- Holds a gearmotor that drives a carrier's rail axle by chain, and forms the inner wall of the chain's case.
- Datum: the reducer's axis and mounting face. The reducer has an 80 mm spigot and four M8 threads at 45° on a 100 mm circle. The chain runs on the other side, from 15.2 mm off the mounting face.
- The 30 mm axle is 158.7 forward and 4 below. It is fitted from below.
- Steel frame tubes that hold it: one with its underside 93 above, 195 to 235 forward; one with its front face 36.3 rearward and its underside 53 above, 40 deep.
- Chain tensioner: M10 thread 79.7 forward, 53.5 above.
- Cover on top, 93 above: M5 threads 13.7 and 93.7 forward.
- Tray floor 49.5 below.
- Loads: 4.3 kN chain pull, 150 N m, 7.6 kg gearmotor.
- Wet; 300 a year.

One 12 mm S235 plate does both jobs. It is laser-cut, and its top edge is stepped to meet both frame tubes, so the chain pull goes into the welds nearly in the plate's own plane.

The chain passes only 3.2 mm from a 12 mm plate, which rules out raised screw heads. The four M8 screws are countersunk on the chain side, with 7.5 mm of plain hole left under each cone. The 80 mm seat is bored after cutting, because it locates the reducer and so the sprocket.

The axle comes up through a 36 mm slot, open at the bottom, which leaves 3 mm round the shaft. The thickness also gives the tensioner's M10 thread its full 12 mm, and lets M5 holes be tapped 14 deep into the top edge for the cover. The lower edge ends 47 below the axis, 2.5 above the tray.

CAD program (build123d, mm):

```python
"""Rail motor plate. It carries the gearmotor, and is the inner wall of the chain's case."""

import math
from build123d import *

FRAME_END = 736
TUBE = 40
CROSS_Z = 165
LONG_Z = CROSS_Z + TUBE
PLATE = 12
CASTOR_Y = 445
PIPE_D = 51
LIFT = 8
ROLLER_D = 130
RAIL_AXLE_Y = 660
RAIL_AXLE_D = 30
RAIL_AXLE_Z = PIPE_D - LIFT + ROLLER_D / 2
AXLE_SLOT = RAIL_AXLE_D + 6
CHAIN_PITCH = 12.7
TEETH = 17
LINKS = 42
PITCH_R = CHAIN_PITCH / 2 / math.sin(math.pi / TEETH)
CENTRES = (LINKS - TEETH) * CHAIN_PITCH / 2
RAIL_MOTOR_Z = 112
RAIL_SPIGOT = 80
RAIL_PCD = 100
RAIL_SCREW = 8
CHAIN_SLOPE = math.asin((RAIL_MOTOR_Z - RAIL_AXLE_Z) / CENTRES)
RAIL_MOTOR_Y = -RAIL_AXLE_Y + CENTRES * math.cos(CHAIN_SLOPE)
SHOE_D = 52
SHOE_THROW = 11
SHOE_Y = -581
SHOE_Z = RAIL_AXLE_Z + (SHOE_Y + RAIL_AXLE_Y) * math.tan(CHAIN_SLOPE) + (PITCH_R + 5.9 + SHOE_D / 2) / math.cos(CHAIN_SLOPE)
BELLY_Z = 61
GUARD_Z = LONG_Z
GUARD_SCREW_YS = (-595, -515)
SUNK = {3: (3.4, 6.72), 4: (5, 8.96), 8: (9, 17.92)}  # hole and countersink for ISO 10642
X = Vector(1, 0, 0)
Z = Vector(0, 0, 1)
CUT = Mode.SUBTRACT


def sketch(corners, plane=Plane.XY):
    """A face through corners (u, v), or (u, v, radius) where the corner is round."""
    runs = []
    for before, here, after in zip([corners[-1], *corners], corners, [*corners[1:], corners[0]]):
        p = Vector(*here[:2])
        a, b = (Vector(*before[:2]) - p).normalized(), (Vector(*after[:2]) - p).normalized()
        r, half = here[2] if len(here) > 2 else 0, math.radians(a.get_angle(b)) / 2
        runs.append([p + a * (r / math.tan(half)), p + (a + b).normalized() * (r / math.sin(half) - r), p + b * (r / math.tan(half))] if r else [p])
    edges = []
    for run, following in zip(runs, [*runs[1:], runs[0]]):
        if len(run) == 3:
            edges.append(Edge.make_three_point_arc(*run))
        if (following[0] - run[-1]).length > 1e-6:
            edges.append(Edge.make_line(run[-1], following[0]))
    return plane * Face(Wire(edges))


def prism(corners, plane, start, end, mode=Mode.ADD):
    """Extrudes a sketch along its plane's normal."""
    extrude(sketch(corners, plane.offset(start)), end - start, dir=plane.z_dir, mode=mode)


def about(size, at=0):
    return at - size / 2, at + size / 2


def pegs(spots, way, d, length, mode=Mode.ADD):
    with Locations([Plane(spot, z_dir=way) for spot in spots]):
        Cylinder(d / 2, length, align=(Align.CENTER, Align.CENTER, Align.MIN), mode=mode)


def holes(spots, way, d, depth):
    pegs(spots, way, d, depth, CUT)


def sunk_holes(spots, way, size, depth):
    with Locations([Plane(spot, z_dir=-way) for spot in spots]):
        CounterSinkHole(SUNK[size][0] / 2, SUNK[size][1] / 2, depth, 90)


def ring_of(pcd, count, z=0, first=45):
    return [(pcd / 2 * math.cos(a), pcd / 2 * math.sin(a), z) for a in (math.radians(first + k * 360 / count) for k in range(count))]


with BuildPart() as part:
    front, beam, rear = 3 - FRAME_END, -CASTOR_Y - TUBE / 2, TUBE / 2 - CASTOR_Y - 3
    low, slot, crown = BELLY_Z + 4, about(AXLE_SLOT, -RAIL_AXLE_Y), RAIL_AXLE_Z + AXLE_SLOT / 2
    outline = [(beam, CROSS_Z), (beam, GUARD_Z), (front, GUARD_Z), (front, low, 3), (slot[0], low, 3),
               (slot[0], crown, AXLE_SLOT / 2), (slot[1], crown, AXLE_SLOT / 2), (slot[1], low, 3), (rear, low, 3), (rear, CROSS_Z)]
    prism([(y - RAIL_MOTOR_Y, z - RAIL_MOTOR_Z, *r) for y, z, *r in outline], Plane.YZ, 0, PLATE)
    holes([(0, 0, 0)], X, RAIL_SPIGOT, PLATE)
    sunk_holes([(PLATE, y, z) for y, z, _ in ring_of(RAIL_PCD, 4)], -X, RAIL_SCREW, PLATE)
    holes([(0, SHOE_Y - RAIL_MOTOR_Y, SHOE_Z - SHOE_THROW - RAIL_MOTOR_Z)], X, 10, PLATE)
    holes([(PLATE / 2, y - RAIL_MOTOR_Y, GUARD_Z - RAIL_MOTOR_Z) for y in GUARD_SCREW_YS], -Z, 5, 14)

result = part.part
```
